A plasma chamber's electrode hangs from the lid by a threaded neck, 30 mm across. A PEEK sleeve insulates the neck; its flange, 70 mm across and 5 mm thick, lies on the earthed lid. Above it a disc spring, 60 mm outside, pulls the neck up with about 4 kN and presses down with an outer edge only 1 mm wide.

This part lies between spring and flange and spreads that force, so that the PEEK doesn't creep away under it.

From the flange's top, the neck's thread ends at 14 mm. The spring takes 3.7 mm of this and a ring nut 9 mm; the nut may stand past the thread by 0.5 mm. Neck, spring and nut are live at RF, so keep at least 6 mm of insulating surface between this part and the lid. It sits in dry, warm air. 25 a year.

The spring's edge alone would press on the PEEK with 4,000 / (π × 59 × 1) = 22 MPa. A flat ring 1.5 mm thick spreads the force at about 45° to a band 4 mm wide, which brings it down to 5.4 MPa.

A thicker ring would spread it further but costs thread. At 1.5 mm the nut stands 0.2 mm past the thread's end; at 3 mm it would be 1.7 mm.

The outside is 66 mm, 3 mm beyond the spring all round. It stops 2 mm inside the flange's edge, so the surface path to the lid is 2 + 5 = 7 mm. The 30.5 mm bore clears the neck by 0.25 mm.

It is cut by laser from bright 304 sheet, which needs no coating, and tumbled so that no burr cuts into the sleeve.

CAD program (FreeCAD, mm):

```python
"""Neck washer. Spreads the disc spring's edge over the sleeve's flange"""

import FreeCAD as App
import Part
from FreeCAD import Vector

NECK_D = 30
NECK_WASHER = (66, 1.5)


def ring(outside, bore, z):
    base = Vector(0, 0, z[0])
    height = z[1] - z[0]
    return Part.makeCylinder(outside / 2, height, base).cut(Part.makeCylinder(bore / 2, height, base))


washer = ring(NECK_WASHER[0], NECK_D + 0.5, (0, NECK_WASHER[1]))

result = washer
Part.show(result)
```
